Both legs of a walking manikin turn on one short axle, held in a steel blade 4 mm thick that hangs between them. Design the axle; the hole in the blade is yours to specify.

From the blade's mid-plane, on each side: a wave washer, 12 mm bore and 18 mm outside, lies directly on the blade. A ball bearing of 12 mm bore occupies 3.3 to 11.3 mm, and its inner ring must be able to slide. Nothing may reach beyond 17 mm.

An M6 stud screws into each end. When one hip is locked for a pose its stud pulls with 1500 N, while the other side may be slack. A 100 N push at a foot brings 2.0 kN across one bearing.

It sits in damp air behind closed shells and is never replaced in service. One per manikin, so six a year.

The pull can come from either side alone, and the wave washers need a flat blade right up to the journals. So the axle is held by two countersunk heads flush with the blade, not by a collar.

It is turned from stainless 304, which is ductile enough to rivet. The seat is 14.06 mm, a press fit in a 14 mm hole. One 16 mm head is turned. The other is formed in place by a hollow punch that passes over the journal. Each head bears on a ring of 47 mm², so 1500 N gives 32 MPa.

Both journals are 11.99 mm, on which the inner rings slide, and end 12 mm from mid-plane, just past the bearings. An M6 thread runs right through for both studs.

At the blade's face, 2.0 kN acts 5.3 mm out on a 12 mm section with a 6 mm hole: 10.6 N m / 159 mm³ = 67 MPa.

The model, in FreeCAD:

```python
"""Hip axle."""

import FreeCAD as App
import Part
from FreeCAD import Vector

BLADE_T = 4


def turned(*profile):
    """A body of revolution about Z from (radius, z) corners."""
    points = [Vector(r, 0, z) for r, z in profile]
    face = Part.Face(Part.makePolygon(points + points[:1]))
    return face.revolve(Vector(0, 0, 0), Vector(0, 0, 1), 360)


AXLE_D = 14
AXLE_GRIP = 0.06
AXLE_HALF = 12
AXLE_HEAD_D = 16
AXLE_R = (AXLE_D + AXLE_GRIP) / 2
AXLE_JOURNAL_R = 5.995
HIP_AXLE_PROFILE = [(r, side * z) for side in (1, -1) for r, z in [(3, AXLE_HALF), (AXLE_JOURNAL_R - 0.3, AXLE_HALF), (AXLE_JOURNAL_R, AXLE_HALF - 0.3), (AXLE_JOURNAL_R, BLADE_T / 2),
                                                                   (AXLE_HEAD_D / 2, BLADE_T / 2), (AXLE_R, (BLADE_T - AXLE_HEAD_D) / 2 + AXLE_R)][::side]]

result = turned(*HIP_AXLE_PROFILE)
Part.show(result)
```
